Design the bottom half of a 40 g cat toy's body. From the axle's middle, x runs along the axle, y forward, and z = 0 is the seam with the top half. It houses a drive, down to z = −8.2, with 5 mm axle necks; a 0.8 mm board, underside at z = −2.43; a USB-C socket, 8.94 × 3.26, mouth at (13.8, −25.3), turned −12°; a 7 × 15 × 26.5 mm cell, front end at (−2.1, −5.3); a 7 mm button at (0, −11.4), its 8.6 mm flange seated at z = −6.7; and a lens 3.65 mm high in each flank at (±15.55, −7.2). Three 1.7 × 6 screws, heads 3.2 mm, rise at (±8, 7.1) and (0, −34.4). Wheels of 13 mm radius have rims at x = ±18; the tail slides on the floor, 11° down. It meets hair, saliva, 30 N paws and 1.5 m drops. Make 100,000 a year, without mould slides.

The shell has to locate everything from one side and take knocks, so it is moulded in ABS with 1.5 mm walls. At the axle it is 34.2 mm wide, which leaves 0.9 mm to each wheel rim. The neck and socket openings are half holes at the seam, and the lens notches are open at the top, so the mould needs no slides.

A lip 0.5 mm thick and 0.7 high locates the top half. Screw heads sink into 3.6 mm wells and seat at z = −2.3, which leaves 3.7 mm of thread above the seam. Posts carry the board, one with a peg to place it. Ribs 0.9 mm thick form the cell's bay, with 0.5 mm at each side of the pouch.

The tail rests on a teardrop skid of 4.1 mm radius at y = −26, so the flat belly doesn't drag. Round the button the belly is dished for a fingertip.

The part in build123d (millimetres):

```python
"""Lower shell."""

import functools
import math
from build123d import *

WHEEL_R = 13
TRACK = 48.6
HUB_BOSS_END = -3.8
PITCH = 11  # tail down, resting on the skid
WALL, DRAFT, CORE_DRAFT, SHUT_OFF = 1.5, 2, 1, 3
BARREL_Y = 0.6
ROWS = [
    (BARREL_Y, 17.1, 10, 10, 0.5, 0.6),
    (-4, 16.8, 10, 9.7, 0.6, 0.5),
    (-8.5, 16.2, 10, 9.2, 1.0, 0.3),
    (-13, 15.6, 9.8, 8.6, 1.6, 0.1),
    (-17.5, 15.1, 9.5, 7.9, 2.2, 0),
    (-22, 14.7, 9.1, 7.1, 2.6, 0),
    (-26, 14.1, 8.5, 6.4, 2.9, 0),
]
TAIL_Y, TAIL_NARROW, TAIL_FALL = -39.5, 0.12, 0.27
FIN_R, FIN_LONG, FIN_BLEND = 4.1, 10.5, 1.5
FIN_Y, FIN_Z, FIN_RISE = -28.4, 6.1, 16
SKID_Y, SKID_RISE = -26, 18  # the fin's twin under the belly
SKID_Z = (FIN_R - WHEEL_R - SKID_Y * math.sin(math.radians(PITCH))) / math.cos(math.radians(PITCH))
LIP_INSET, LIP_HIGH, LIP_PLAY = 1, 0.7, 0.15
PORT_X, PORT_Y, PORT_TURN, PORT_WIDE, PORT_HIGH = 13.8, -25.3, -12, 9.3, 3.6  # mouth of the USB-C socket
LAMP_X, LAMP_Y, LAMP_TURN = 15.55, -7.2, -8  # middle of the cheek's wall, where the lens stands
LENS_WIDE, LENS_HIGH, LENS_T, LENS_RIDGE, LENS_PLAY = 2.2, 3.65, 1.3, 0.35, 0.04
LENS_Z = -LENS_HIGH - LIP_PLAY  # its foot; the shells shut on each other, not on the lens
SCREWS = [(-8, 7.1), (8, 7.1), (0, -34.4)]
BOSS_D = 3.6
WELL_D = 3.6
WELL_BOSS_D = 5.5
SEAT_Z = -2.3
CLEAR_D = 2.1
RIB, ROOT_R = 0.9, 0.4
MODULE = 0.4
TEETH = 13
CENTRES = MODULE * TEETH
MOTOR_D = 6
CASE_WALL = 1
CASE_HIGH = 7.3
POCKET_R, POCKET_FROM, POCKET_TO = 3.3, 9.6, 13.4
NECK_D, NECK_X, NECK_PLAY = 5, TRACK / 2 + HUB_BOSS_END - 0.6, 0.2
CRADLE_R = MOTOR_D / 2 + CASE_WALL
CRADLE_PLAY, HOOD_PLAY = 0.2, 0.1
NOSE_RIBS = (-3, 3)
USB_HIGH = 3.26
BOARD_T = 0.8
BOARD_TOP = -USB_HIGH / 2
BOARD_Z = BOARD_TOP - BOARD_T
BOARD_FRONT = -5.4
BOARD_PLAY = 0.15
BOARD_RIGHT = [(14.5, BOARD_FRONT), (13.6, -13), (13.15, -19)]
BOARD_TONGUE = [(4.85, -1.22), (-4.85, -1.22), (-5.8, -2.2)]  # under the socket: across it, and behind its mouth
PEG_POST, RESTS = (-11.9, -12.6), [(-5, -28.8), (10.4, -25.4)]
HOLD_DOWNS = [PEG_POST, (8.3, -6.7)]
LEDGE_X, LEDGE_END = -5.5, -6.6  # a rib under the board's front edge
POST_D = 2.4
POST_PEG_D = 1.2
HOLD_DOWN_D = 2.1
CELL_WIDE = 15
CELL_X = -2.1
BAY_PLAY, BAY_TOP = 0.5, 4  # room at each side of the pouch, and the top of the walls round it
BAY_LEFT, BAY_RIGHT = (CELL_X + hand * (CELL_WIDE / 2 + BAY_PLAY + RIB / 2) for hand in (-1, 1))  # middles of the walls
BAY_FRONT = -CRADLE_R - CRADLE_PLAY - 0.5
BAY_FRONT_END, BAY_RIGHT_END, BAY_LEFT_ENDS = -8.2, -9.6, (-15, -25)
SWITCH_Y = -11.4
BUTTON_D = 7
BUTTON_FLANGE_D = 8.6
BUTTON_PLAY = 0.3
BUTTON_SEAT_Z = -6.7
DISH_Z, DISH_TILT, DISH_ANGLE = -8.3, -7, 30  # the belly is dished round the button, for a fingertip
UPWARD = (Align.CENTER, Align.CENTER, Align.MIN)
PORT = Pos(PORT_X, PORT_Y) * Rot(0, 0, PORT_TURN) * Location(Plane.YZ)  # z points out of the socket
LENSES = [Pos(hand * LAMP_X, LAMP_Y, LENS_Z) * Rot(0, 0, 90 + hand * (90 + LAMP_TURN)) for hand in (-1, 1)]  # x points at the lamp


def slope(degrees):
    return math.tan(math.radians(degrees))


def section(y, wide, high, edge, rise, side):
    """Half of the body's outline at y: the back (side 1) or the belly (side -1)."""
    shoulder, corner = high - edge, wide - slope(DRAFT) * high - 1.25 * edge
    flank = [(wide - slope(DRAFT) * z, z) for z in (0, 0.6 * shoulder, shoulder)]
    right = [*flank, (corner, high + rise), (0.6 * corner, high)]
    poles = [(x, side * z) for x, z in right] + [(-x, side * z) for x, z in reversed(right)]
    with BuildSketch(Plane.XZ.offset(-y)) as outline:
        with BuildLine():
            BSpline(poles, [0, 0, 0, *range(8), 7, 7, 7], 3)
            Line(poles[-1], poles[0])
        make_face()
    return outline.sketch


@functools.cache
def skin(side, inset=0):
    """One half of the body, solid, and smaller all round by inset: a barrel in front, lofted to the round tail."""
    rows = [(y, wide - inset, (back if side > 0 else belly) - inset, max(edge - 0.4 * inset, 0.25), rise)
            for y, wide, back, belly, edge, rise in ROWS]
    y, wide, high, edge, _ = rows[-1]
    for turn in range(14, 85, 14):
        c, s = math.cos(math.radians(turn)), math.sin(math.radians(turn))
        fall = c * (1 - TAIL_FALL * s)
        rows.append((y + (TAIL_Y + inset - y) * s, wide * c * (1 - TAIL_NARROW * s * c), high * fall, edge * fall, 0))
    sections = [section(*row, side) for row in rows]
    with BuildPart() as half:
        loft(sections)
        revolve(sections[0], Axis((0, BARREL_Y, 0), (-side, 0, 0)), 90)
    return half.part


def plan(side, inset):
    """The outline of skin() on the seam."""
    return skin(side, inset).faces().filter_by(Plane.XY)[0]


def fin(side, inset=0):
    """The teardrop on the back (side 1), or the skid under the belly (side -1)."""
    y, z, rise = (FIN_Y, FIN_Z, FIN_RISE) if side > 0 else (SKID_Y, SKID_Z, -SKID_RISE)
    r, cone = FIN_R - inset, math.asin(FIN_R / FIN_LONG)
    tangent = (r * math.sin(cone), -side * r * math.cos(cone))
    upright = Plane((0, y, z), x_dir=(0, 1, slope(rise)), z_dir=(1, 0, 0))
    with BuildPart() as drop:
        with BuildSketch(upright):
            with BuildLine():
                Polyline(tangent, (r / math.sin(cone), 0), (-r, 0))
                ThreePointArc((-r, 0), (0, -side * r), tangent)
            make_face()
        revolve(axis=Axis(upright.origin, upright.x_dir))
    return drop.part


def finned(side):
    with BuildPart() as half:
        add(skin(side))
        add(fin(side))
        fillet([e for e in half.edges() if e.bounding_box().max.Y < -10 and side * e.center().Z > 3], FIN_BLEND)
    return half.part


def pin(x, y, z, d, long, draft=CORE_DRAFT):
    """A drafted pin, d across at its tip at z; its root lies long above it (below, if negative)."""
    with BuildPart() as cone:
        with Locations(Location((x, y, z), (0 if long > 0 else 180, 0, 0))):
            Cone(d / 2, d / 2 + abs(long) * slope(draft), abs(long), align=UPWARD)
    return cone.part


def rib(x, y0, y1, z, long):
    """A drafted rib from y0 to y1, with its edge at z and its root long above it (below, if negative)."""
    with BuildPart() as plate:
        with BuildSketch(Plane.XY.offset(z)):
            with Locations((x, (y0 + y1) / 2)):
                Rectangle(RIB, abs(y1 - y0))
        extrude(amount=long, taper=-CORE_DRAFT * 0.6)
    return plate.part


def cross_rib(y, x0, x1, z, long):
    """The same rib, from x0 to x1."""
    return Rot(0, 0, -90) * rib(-y, x0, x1, z, long)


def gear_hood(side):
    """A frame on the shell's wall that shuts the window over a pinion: the right one above, the left one below."""
    long, wide = POCKET_TO - POCKET_FROM, 2 * math.sqrt(POCKET_R ** 2 - (CASE_HIGH - CENTRES - 0.2) ** 2)
    with BuildPart() as hood:
        for more, draft, mode in ((2 * RIB, -CORE_DRAFT, Mode.ADD), (0, CORE_DRAFT, Mode.SUBTRACT)):
            with BuildSketch(Plane.XY.offset(side * (CASE_HIGH - 0.3))):
                with Locations((side * (POCKET_FROM + long / 2), 0)):
                    Rectangle(long + more, wide + more)
            extrude(amount=side * 4, taper=draft, mode=mode)
        add([case_bounds(half, HOOD_PLAY) for half in (-1, 1)], mode=Mode.SUBTRACT)
    return hood.part


def cell_bay():
    """The walls that place the cell and guard its pouch. The front one also keeps the drive upright, the left one takes the plug's push."""
    (front, rear), deep = BAY_LEFT_ENDS, BAY_TOP + ROWS[0][3]
    with BuildPart() as bay:
        with BuildSketch(Plane.XY.offset(BAY_TOP)) as walls:
            with Locations(((BAY_FRONT_END + BAY_RIGHT + RIB / 2) / 2, BAY_FRONT)):
                Rectangle(BAY_RIGHT + RIB / 2 - BAY_FRONT_END, RIB)
            with Locations((BAY_RIGHT, (BAY_FRONT + BAY_RIGHT_END) / 2)):
                Rectangle(RIB, BAY_FRONT - BAY_RIGHT_END)
            with Locations((BAY_LEFT, (front + rear) / 2)):
                Rectangle(RIB, front - rear)
            fillet(walls.vertices(), ROOT_R)
        extrude(amount=-deep, taper=-CORE_DRAFT * 0.6)
        fillet(bay.edges().group_by(Axis.Z)[-1], 0.3)  # it leads the cell in
        for y in (front - RIB, rear + RIB):
            add(cross_rib(y, BAY_LEFT, -ROWS[0][1], 0, -9))
        add(rib(LEDGE_X, BAY_FRONT, LEDGE_END, BOARD_Z, -9))
        add(cross_rib(HOLD_DOWNS[1][1], BAY_RIGHT, HOLD_DOWNS[1][0] + HOLD_DOWN_D / 2, BOARD_Z, -9))
    return bay.part


def openings(side):
    """The half holes in a shell's rim, for the axle necks and the socket; each is open toward the other shell."""
    neck, reach = NECK_D + NECK_PLAY, ROWS[0][1] + 1
    with BuildPart() as holes:
        for plane, wide, high, far in ((Plane.YZ, neck, neck, reach), (Plane(PORT), PORT_WIDE, PORT_HIGH, 3)):
            with BuildSketch(plane):
                Circle(high / 2) if wide == high else SlotOverall(wide, high)
                with Locations((0, -side * high / 2)):
                    Rectangle(wide, high)
            extrude(amount=far, both=True)
    return holes.part


def lens_form(play=0, thick=LENS_T, high=LENS_HIGH):
    """A wedge that stands on z = 0, with a ridge down each edge."""
    with BuildPart() as form:
        for z in (0, high):
            x, y = thick / 2, LENS_WIDE / 2 + z * slope(SHUT_OFF) + play
            edge = [(x, y), (1.4 * LENS_RIDGE, y), (0, y + LENS_RIDGE), (-1.4 * LENS_RIDGE, y), (-x, y)]
            with BuildSketch(Plane.XY.offset(z)):
                Polygon(*edge, *((-u, -v) for u, v in edge), align=None)
        loft()
    return form.part


def lamp_windows():
    """A notch in each cheek, grooved for the ridges of its lens."""
    with BuildPart() as windows:
        with Locations(LENSES):
            add(lens_form(LENS_PLAY, 3 * WALL, LENS_HIGH + 2))
    return windows.part


def tongue_pocket():
    """A recess in the wall below the port, into which the board's tongue drops."""
    with BuildPart() as pocket:
        with BuildSketch(Plane.XY.offset(BOARD_Z)):
            Polygon((0, PORT_Y), *reversed(tongue_outline()), BOARD_RIGHT[-1], align=None)
            offset(amount=BOARD_PLAY, kind=Kind.INTERSECTION)
        extrude(amount=LIP_HIGH + 0.1 - BOARD_Z, dir=(0, 0, 1), taper=-CORE_DRAFT)
    return pocket.part


def belly_holes():
    """The screw wells, and the button's hole with its dish."""
    with BuildPart() as holes:
        for x, y in SCREWS:
            add(pin(x, y, SEAT_Z, WELL_D, -10, 0.6))
            add(pin(x, y, 0, CLEAR_D, SEAT_Z))
        add(pin(0, SWITCH_Y, BUTTON_SEAT_Z, BUTTON_D + BUTTON_PLAY, -4))
        add(Pos(0, SWITCH_Y, DISH_Z) * Rot(DISH_TILT, 0, 90) * pin(0, 0, 0.3, BUTTON_D + BUTTON_PLAY - 0.6 / slope(DISH_ANGLE), -2, 90 - DISH_ANGLE))
    return holes.part


def post_roots(shell, places):
    """The edges at which free-standing posts meet the wall."""
    rings = [e for e in shell.edges().filter_by(GeomType.BSPLINE) if e.is_closed]
    return [e for e in rings if any(math.dist(tuple(e.bounding_box().center())[:2], at) < 0.5 for at in places)]


def case_bounds(side, play=0):
    """The drafted block to which half of the drive case is cut, so that it fits between the shells."""
    with BuildPart() as block:
        with BuildSketch(Plane.XZ):
            Rectangle(2 * NECK_X + 2, 2 * (CASE_HIGH + play))
        extrude(amount=-side * 2 * CRADLE_R, taper=SHUT_OFF)
    return block.part


def tongue_outline():
    return [tuple((PORT * Pos(across, 0, out)).position)[:2] for across, out in BOARD_TONGUE]


with BuildPart() as inside:
    for x, y in SCREWS:
        add(pin(x, y, 0, WELL_BOSS_D, -11, 0.6))
    with BuildSketch(Plane.XY.offset(BOARD_TOP + 0.2)):  # a flat on the tail boss makes room for the cell's sealed end
        with Locations((0, SCREWS[-1][1] + BOSS_D / 2)):
            Rectangle(2 * WELL_BOSS_D, WELL_BOSS_D, align=(Align.CENTER, Align.MIN))
    extrude(amount=2, taper=-CORE_DRAFT, mode=Mode.SUBTRACT)
    for x, y in (PEG_POST, *RESTS):
        add(pin(x, y, BOARD_Z, POST_D, -9))
    add([cell_bay(), gear_hood(-1)])
    for x in NOSE_RIBS:
        add(rib(x, CRADLE_R + CRADLE_PLAY, 12, 0, -11))
    add(pin(0, SWITCH_Y, BUTTON_SEAT_Z, BUTTON_FLANGE_D + 0.8, -4))
    add(skin(-1, WALL - 0.3) + pin(0, -15, 0, 60, 2 * BAY_TOP), mode=Mode.INTERSECT)
with BuildPart() as shell:
    add(finned(-1))
    add(skin(-1, WALL), mode=Mode.SUBTRACT)
    add(fin(-1, WALL), mode=Mode.SUBTRACT)
    extrude(plan(-1, LIP_INSET) - plan(-1, WALL), LIP_HIGH, dir=(0, 0, 1))
    add(openings(-1), mode=Mode.SUBTRACT)
    add([lamp_windows(), tongue_pocket()], mode=Mode.SUBTRACT)
    add(inside.part)
    fillet(post_roots(shell.part, RESTS + SCREWS), ROOT_R)
    add(pin(*PEG_POST, BOARD_TOP - 0.1, POST_PEG_D - 0.1, -BOARD_T, 4))
    add(belly_holes(), mode=Mode.SUBTRACT)

result = shell.part
```
